The fixed core of a solenoid gas valve closes the top of the pressure tube for good, gas-tight at 10 bar. Datum: its working face, z up.

- Tube: 18.4 bore, 20 outside, 19.6 over its last 1.5 mm. It ends at z 1.7.
- Moving core: a 14 mm nose whose top rests at z -1.9 and rises 1.1, until a 12 mm washer on it stops against the face. The pull should rise by much less than the springs' 18 N over that lift.
- Coil former and steel washer: slide down over the pole; the tighter bore is 20.2.
- Steel can: rests on the pole's top at z 48.2, held by a central M3 screw reaching 6 mm in.
- Adjusting screw, fitted from below: 6.9 mm piston with a 4.5 x 1.5 O-ring, from z 8.1 to 14.1, then M5 thread up to 25.1. A 2 mm hexagon key must reach it from the top.

Dry gases, no rust, 3,000 a year.

This piece carries the flux and holds back the gas, so it is 430 stainless steel, turned from bar and annealed after the last cut.

Outside it is 20 mm, flush with the tube. An 18.35 mm spigot, 1.7 long, enters the tube for a weld all round. Next to the joint the pole is waisted to 19.6 for 1.5 mm, like the tube's end, so the bead stays below the surface and the 20.2 bore slides over it.

A plain flat face would pull ever harder as the gap closes. A rim round the face, 15 mm in bore, 2.1 deep and tapering to 16.4 at its tip, takes in the nose from the start and flattens that rise. It leaves 0.5 mm round the nose.

The adjuster runs in a reamed 7 mm bore, 16 deep, with M5 thread above to 29. The M3 thread's 2.5 mm tapping hole continues down to it, so the screw hole is also the key's way in.

The model, in build123d:

```python
"""Pole."""

from math import radians, tan
from build123d import *

TAP_DRILL = {3: 2.5, 4: 3.3, 5: 4.2, 8: 7, 27: 26.2}
TAP_ROOM = 2  # drilled hole under a blind thread
POINT = 140  # drill point
EDGE = 0.3
M3_TAP = 8
REAM_STOCK, REAM_ROOM = 0.2, 0.5
NECK_Z = 24.5
STROKE = 1.1  # the moving core's lift, up to its stop
LEAF_Z = 7
LEAF_GAP = 14
LEAF_T = 0.2
ARMATURE_L = 23.5
ARMATURE_Z = LEAF_Z + LEAF_GAP + 2 * LEAF_T
SHIM_T = 0.8
TUBE_D, TUBE_BORE, TUBE_L, WELD_PLAY = 20, 18.4, 24, 0.05
WAIST_D, WAIST_L = 19.6, 1.5  # sinks the pole's weld bead under the bores that slide over it
POLE_TOP_Z, POLE_Z = 95, ARMATURE_Z + ARMATURE_L + SHIM_T + STROKE  # the pole's top and its working face; all _Z values count from the valve's mounting face, the model from the working face
POLE_L, POLE_SPIGOT_L = POLE_TOP_Z - POLE_Z, NECK_Z + TUBE_L - POLE_Z
RIM_BORE, RIM_TIP_D, RIM_L = 15, 16.4, 2.1
ADJUSTER_BORE, ADJUSTER_MOUTH, ADJUSTER_REAM, ADJUSTER_TAP = 7, 8, 16, 29
DOWN = (Align.CENTER, Align.CENTER, Align.MAX)
FLIP = Rot(180, 0, 0)


def section(*points):
    """Half section of a round piece, as (diameter, z) points."""
    with BuildSketch(Plane.XZ) as half:
        with BuildLine():
            Polyline([(d / 2, z) for d, z in points], close=True)
        make_face()
    return half.sketch


def turned(*points):
    with BuildPart() as piece:
        revolve(section(*points), Axis.Z)
    return piece.part


def point_length(d):
    return d / 2 / tan(radians(POINT / 2))


def drilled(d, depth):
    """What a drill takes out below z = 0."""
    return turned((0, 0), (d, 0), (d, -depth), (0, -depth - point_length(d)))


def tapped(d, depth):
    """What tap drill and tap take out below z = 0."""
    with BuildPart() as hole:
        add(drilled(TAP_DRILL[d], depth + TAP_ROOM))
        Cylinder(d / 2, depth, align=DOWN)
    return hole.part


POLE_OUTSIDE = [(RIM_TIP_D, -RIM_L), (TUBE_BORE - WELD_PLAY, 0), (TUBE_BORE - WELD_PLAY, POLE_SPIGOT_L), (WAIST_D, POLE_SPIGOT_L),
                (WAIST_D, POLE_SPIGOT_L + WAIST_L), (TUBE_D, POLE_SPIGOT_L + WAIST_L + 0.5), (TUBE_D, POLE_L - EDGE)]
POLE_TOP = [(TUBE_D - 2 * EDGE, POLE_L)]

with BuildPart() as pole:
    revolve(section((0, 0), (RIM_BORE, 0), (RIM_BORE, -RIM_L), *POLE_OUTSIDE, *POLE_TOP, (0, POLE_L)), Axis.Z)
    with Locations(FLIP):
        CounterSinkHole(ADJUSTER_BORE / 2, ADJUSTER_MOUTH / 2, ADJUSTER_REAM, counter_sink_angle=90)
        add(drilled(ADJUSTER_BORE - REAM_STOCK, ADJUSTER_REAM + REAM_ROOM), mode=Mode.SUBTRACT)
        add(tapped(5, ADJUSTER_TAP), mode=Mode.SUBTRACT)
    with Locations((0, 0, POLE_L)):  # a 2 mm key reaches the adjuster through the can screw's hole
        CounterBoreHole(TAP_DRILL[3] / 2, 3 / 2, M3_TAP)

result = pole.part
```
